- Covers a service window on top of a robot's forearm, close to the wrist. Fitters reach a cable clamp through it.
- Window: 150 × 56 mm, in a flat cast pad of 186 × 88 mm.
- Datum: the pad's middle. M5 threads at 73 mm each way along the arm and 36 mm each way across it; the window's middle is about 3 mm toward the wrist.
- Users add their own gripper lines here: a cable of up to 16 mm, a hose of up to 10 mm, and narrow cable ties to hold them.
- It moves with the arm and weighs on the drives; no other load.
- Dusty halls; 150 a year.

A flat pad needs only a flat lid, so this is one laser-cut blank with no bends. Aluminium 5052-H32 keeps weight off the end of the arm. The sheet is 6 mm thick, and painted.

At 190 × 92 mm it stands 2 mm over the pad on every side, which hides the casting's edge. The four screw holes lie outside the window, on solid metal.

All the user's holes lie within the window: 18 mm for the cable, 12 mm for the hose, and two pairs of 5 and 4.5 mm holes for ties. Cutting them with the outline costs next to nothing and saves drilling on site, where chips would fall among the leads. The trade-off is that these holes are open: in a dusty hall the user must plug those left empty.

The model, in CadQuery:

```python
"""Forearm plate."""

import cadquery as cq

CLEARANCE = {3: 3.4, 4: 4.5, 5: 5.5, 6: 6.6, 8: 9, 10: 11, 12: 13.5, 16: 17.5, 20: 22}
HATCH = (190, 92)
HATCH_T = 6
HATCH_PORTS = [((-58, 0), 18), ((4, 0), 12), *(((-28, s * 19), 5) for s in (-1, 1)), *(((50, s * 10), 4.5) for s in (-1, 1))]  # for the user's own leads and ties
HATCH_SCREWS = [(u * (HATCH[0] / 2 - 22), v * (HATCH[1] / 2 - 10)) for u in (-1, 1) for v in (-1, 1)]

plate = (
    cq.Workplane("XY")
    .box(*HATCH, HATCH_T, centered=(True, True, False))
    .edges("|Z")
    .fillet(6)
)

plate = plate.cut(
    cq.Workplane("XY").pushPoints(HATCH_SCREWS).circle(CLEARANCE[5] / 2).extrude(HATCH_T)
)
for at, d in HATCH_PORTS:
    plate = plate.cut(cq.Workplane("XY").center(*at).circle(d / 2).extrude(HATCH_T))

result = plate
```
